Heights here are from the foot of a ladder's leg tube, 66.6 mm in the bore with a 1.2 mm wall. A rectangular bar, 25 mm wide and 60 mm high, passes across the tube from 0 to 60 mm, through notches in the wall. An M6 bolt goes through tube and bar at 30 mm, square to the bar.

Design what fills the space between bar and tube, so that the bolt can be tightened without crushing the tube. It must also shut the tube above the notches, because the air inside cushions a falling section. Rainwater still has to get out, through an opening of no more than 2 mm. The tube has a 4.1 mm hole on each side at 12 mm, in line with the bolt's direction, for your use. A rubber piston comes down to 113 mm. We fit 120,000 a year, from below.

It works in compression in the wet, so polypropylene will do, injection moulded.

Two cheeks fill the tube beside the bar. The channel between them is 25.15 mm wide at the top and opens downward with the draft, which also leads the bar in. Each cheek has three pockets. The two ribs between them stand on either side of the bolt and carry its clamping force from the tube's wall to the bar.

The notches leave the wall open up to 60 mm, so the seal must lie above them. There a 2.5 mm lid spans the bore, with a rim 6 mm higher; the outside is 0.03 mm a side tight in the tube. One 2 mm hole in the lid drains water into a pocket that is open below.

Blind rivets through the tube's holes keep it in place. Flats inside the outer pocket walls give them an even seat.

The part in CadQuery (millimetres):

```python
"""Base insert."""

import math
import cadquery as cq

DRAFT = 0.6
TIGHT = 0.03  # of a press fit, a side
BASE_D = 69
TUBE_WALL = 1.2
WALL = 2.5
BAR_W = 25
BAR_H = 60
CHANNEL_W = BAR_W + 0.15
BOLT_HOLE_D = 6.6
RIVET_HOLE_D = 4.1
RIVET_GRIP = 3.9
RIVET_Z = 12
INSERT_R, INSERT_WALL, INSERT_RIB_X, INSERT_POCKET_X = BASE_D / 2 - TUBE_WALL + TIGHT, 2, 6.5, 24.5
INSERT_RIM, DRAIN_D, DRAIN_Y = 6, 2, 22  # the insert shuts the base tube but for a bleed hole, which also drains it


def slope(height):
    return abs(height) * math.tan(math.radians(DRAFT))


def block(plane, bottom, top, x=0):
    """A moulded block right across the insert, with its widths at z = 0 and at BAR_H."""
    return (
        cq.Workplane(plane)
        .polyline([(x - bottom / 2, 0), (x + bottom / 2, 0), (x + top / 2, BAR_H), (x - top / 2, BAR_H)])
        .close()
        .extrude(BASE_D, both=True)
    )


def turned(*profile):
    return cq.Workplane("XZ").polyline(profile).close().revolve(360, (0, 0, 0), (0, 1, 0))


def insert_room():
    """The channel for the bar, and three pockets in each cheek; the bolt draws the cheeks onto the bar by the ribs between them."""
    r = INSERT_R - INSERT_WALL
    room = turned((0, 0), (r, 0), (r - slope(BAR_H), BAR_H), (0, BAR_H))
    flats = (
        cq.Workplane("XY")
        .rect(2 * INSERT_POCKET_X, BASE_D - 2 * RIVET_GRIP + 2 * slope(RIVET_Z))
        .extrude(BAR_H, taper=DRAFT)
    )
    room = room.intersect(flats)  # flats for the rivets
    cheeks_w = CHANNEL_W + 2 * WALL
    room = room.cut(block("YZ", cheeks_w, cheeks_w + 2 * slope(BAR_H)))
    for x in (-INSERT_RIB_X, INSERT_RIB_X):
        room = room.cut(block("XZ", WALL, WALL + 2 * slope(BAR_H), x))
    room = room.union(block("YZ", CHANNEL_W + 2 * slope(BAR_H), CHANNEL_W))
    drain = cq.Workplane("XY", origin=(0, DRAIN_Y, BAR_H)).circle(DRAIN_D / 2).extrude(WALL)
    return room.union(drain)


drilled = True

r, lid, top = INSERT_R, BAR_H + WALL, BAR_H + WALL + INSERT_RIM
insert = turned(
    (0, 0), (r, 0), (r, top - 1), (r - 0.5, top), (r - INSERT_WALL + slope(INSERT_RIM), top), (r - INSERT_WALL, lid), (0, lid)
).cut(insert_room())
if drilled:
    insert = insert.cut(
        cq.Workplane("XZ", origin=(0, 0, BAR_H / 2)).circle(BOLT_HOLE_D / 2).extrude(BASE_D, both=True)
    )
    for y in (-r, r):
        insert = insert.cut(
            cq.Workplane("XZ", origin=(0, y, RIVET_Z)).circle(RIVET_HOLE_D / 2).extrude(2 * WALL, both=True)
        )

result = insert
```
